This arm carries 40 A to a fixed silver contact in a breaker. It pivots on a 4 mm plastic sleeve, between shoulders 1.8 mm apart, on a carrier that turns 29 degrees about the same axis to close. Taking the pivot as origin and the carrier's own axes, the fixed contact is met 4 mm to the left and 16 mm below. A coil spring, 3.6 mm outside and 2.5 mm inside, presses down at 6.5 mm to the right with 8.5 to 17 N. Before contact the arm rests against a carrier face at 3.5 mm right, from 4 mm above the pivot upward. A 6.5 mm² braid is welded on at the lower right, near the pivot, and a trip paddle strikes the left edge 6 to 10 mm below it. Every breaker uses two, 600,000 a year.

All the forces lie in one plane, so a flat blank is enough. I stamp it from 1.6 mm copper, which runs freely in the 1.8 mm gap, and silver-plate it for the contact edge.

The narrowest place, just above the nose, is 3.75 mm wide. That gives 6 mm² and 6.7 A/mm² at 40 A.

The nose is rounded to a 2.5 mm radius, so it bears on its curve and not on a corner, even if the angle is a little out. The contact point doesn't roll: the arm turns about the carrier's axis, so once it touches it stands still while the carrier turns on and loads the spring. The spot that takes the arc therefore also carries the current. The spring's 17 N at 6.5 mm gives about 7 N at the contact, 16 mm away.

A small horn, 1.7 mm wide at the root and 1.6 mm at the tip, stands inside the spring and keeps it on its seat. In 1.6 mm sheet its root measures 2.33 mm across the corners, which leaves 0.17 mm of play in the spring's bore. A root 2 mm wide would measure 2.56 mm, 0.06 mm more than the bore. Beside it a post rises 7.5 mm above the pivot and meets the carrier's stop face. The bore is 4.1 mm in a 7.8 mm eye. A slanted edge at the lower right takes the braid's weld, and the left edge is straight where the paddle strikes.

CAD program (CadQuery, mm):

```python
"""Contact arm."""

import cadquery as cq

PLAY = 0.1
SLEEVE_D = 4
ARM_T = 1.6
ARM_SEAT = (6.5, -0.5)
ARM_STOP = 3.5
ARM_NOSE = (-1.5, -16)


def figure(thickness, *corners):
    """A polygonal plate; a third number rounds that corner."""
    plate = cq.Workplane("XY").polyline([c[:2] for c in corners]).close().extrude(thickness)
    for c in corners:
        if c[2:]:
            corner = cq.selectors.NearestToPointSelector((c[0], c[1], thickness / 2))
            plate = plate.edges(corner).fillet(c[2])
    return plate


def disc(thickness, diameter, centre=(0, 0)):
    return cq.Workplane("XY").moveTo(*centre).circle(diameter / 2).extrude(thickness)


def contact_arm(thickness):
    (a, b), nose = ARM_SEAT, ARM_NOSE
    arm = figure(thickness,
                 (-2.2, 0), (-2.2, nose[1]), (0.9, nose[1]), (2.8, -11), (2.8, -4.6), (5, -2.8), (a + 2, -2.8, 0.8), (a + 2, b), (a + 0.85, b),  # horn: 2.33 mm across its corners, for the spring's 2.5 mm bore
                 (a + 0.8, b + 1.6, 0.6), (a - 0.8, b + 1.6, 0.6), (a - 0.85, b), (ARM_STOP, b), (ARM_STOP, 7.5, 0.8), (0.8, 7.5, 0.8), (0, 0))
    return (
        arm
        .union(disc(thickness, 7.8))
        .union(disc(thickness, 5, nose))
        .cut(disc(thickness, SLEEVE_D + PLAY))
    )


result = contact_arm(ARM_T)
```
